A robotic mower's floating cover stands on sprung posts. Each has a plunger that must rise exactly 10 mm when the cover is lifted, then stop. We need the piece that closes the plunger's well and guides it.

Datum: the flat housing face round the well, up positive. The well is 26 mm across and 26 deep. Pilots for 2.9 mm screws lie 21 mm to each side. The plunger's stem tapers from 14 mm at the bottom to 13.3 mm; its flange's top is at -23 at rest. A return spring, 20.4 mm outside and 18 inside, stands on that flange and needs its upper seat at 0.

An O-ring 27 x 1.5 must keep the well dry. A rubber bellows, with an inner bead 20.5 mm across and 3 mm high, fits over the top and pulls up with about 10 N. When the mower hangs by its cover, each post carries 27 N. 32,000 a year.

The plunger slides in this part for years with no grease, so I mould it in acetal.

A tube reaches down into the well and ends at -13. The plunger's flange starts at -23, so it strikes the tube's end after exactly 10 mm. The bore tapers from 14.3 mm at the bottom to 13.8 mm at the top, following the stem, which keeps the play small at both ends of travel. Outside, the tube is 17.4 mm at most and centres the spring.

The plate is 3 mm thick, 52 × 34 mm, with both screws in it. A short ring below it finds the well. The O-ring's groove is 1.15 mm deep and squeezes it by 23%.

Friction alone wouldn't hold the bellows against 10 N. The neck is 21 mm across, with a 24 mm collar above it. The bead stretches by 17% to pass, then sits under the collar. Two slides in the mould form that undercut.

The part in FreeCAD (millimetres):

```python
"""Post cap."""

import math
import FreeCAD as App
import Part
from FreeCAD import Vector

WALL = 3.0
DRAFT = 1.5
COVE = WALL / 2  # in the inside corners of walls
SMALL = 2.9  # thread-forming screws
CLEAR = {SMALL: 3.3}


def slope(angle):
    return math.tan(math.radians(angle))


SENSOR_PITCH = 42
POST_WELL = 26
POST_LIFT = 10
POST_GROOVE = 1.15
POST_COLLAR_R = 12
POST_COLLAR_Z = 7.5


def outline(length, width, inset=0.0, z=0.0):
    """A closed wire with round ends, set in by inset."""
    c = (length - width) / 2
    r = width / 2 - inset
    h = r * math.sqrt(0.5)
    return Part.Wire([
        Part.LineSegment(Vector(-c, -r, z), Vector(c, -r, z)).toShape(),
        Part.Arc(Vector(c, -r, z), Vector(c + h, -h, z), Vector(c + r, 0, z)).toShape(),
        Part.Arc(Vector(c + r, 0, z), Vector(c + h, h, z), Vector(c, r, z)).toShape(),
        Part.LineSegment(Vector(c, r, z), Vector(-c, r, z)).toShape(),
        Part.Arc(Vector(-c, r, z), Vector(-c - h, h, z), Vector(-c - r, 0, z)).toShape(),
        Part.Arc(Vector(-c - r, 0, z), Vector(-c - h, -h, z), Vector(-c, -r, z)).toShape(),
    ])


def drafted(length, width, z0, z1, draft=DRAFT):
    """An outline at z0, drawn to z1 with draft."""
    inset = abs(z1 - z0) * slope(draft)
    return Part.makeLoft([outline(length, width, 0, z0), outline(length, width, inset, z1)], True, True)


def turned(*profile):
    """A profile of corners (r, z), revolved about z."""
    points = [Vector(r, 0, z) for r, z in profile]
    face = Part.Face(Part.makePolygon(points + points[:1]))
    return face.revolve(Vector(0, 0, 0), Vector(0, 0, 1), 360)


def rings_at(shape, z):
    """The round edges that lie level at z."""
    return [e for e in shape.Edges
            if type(e.Curve) is Part.Circle and e.BoundBox.ZLength < 1e-3 and abs(e.CenterOfMass.z - z) < 1e-4]


stop = -POST_WELL + 3 + POST_LIFT
collar = [(POST_COLLAR_R - 1, 9), (POST_COLLAR_R, 8), (POST_COLLAR_R, POST_COLLAR_Z + 0.05), (10.5, POST_COLLAR_Z)]

cap = drafted(SENSOR_PITCH + 10, 34, 0, 3)
post = turned((0, 9), *collar, (10.6, 3), (8.7, 0), (8.5, stop), (0, stop))
skirt = turned((11, 1), (12.8, 1), (12.7, -2), (11.1, -2))
cap = cap.multiFuse([post, skirt])
cap = cap.makeFillet(COVE, [e for e in rings_at(cap, 3) if abs(e.Curve.Radius - 10.6) < 1e-3])

cap = cap.cut(Part.makeCone(7.15, 6.9, 9 - stop, Vector(0, 0, stop)))

# for an O-ring 27 x 1.5, which keeps the well dry
groove = turned((13.3, 0), (15.3, 0), (15.25, POST_GROOVE), (13.35, POST_GROOVE))
groove = groove.makeFillet(0.5, rings_at(groove, POST_GROOVE))
cap = cap.cut(groove)

for x in (-SENSOR_PITCH / 2, SENSOR_PITCH / 2):
    cap = cap.cut(Part.makeCylinder(CLEAR[SMALL] / 2, 5, Vector(x, 0, -1)))

result = cap
Part.show(result)
```
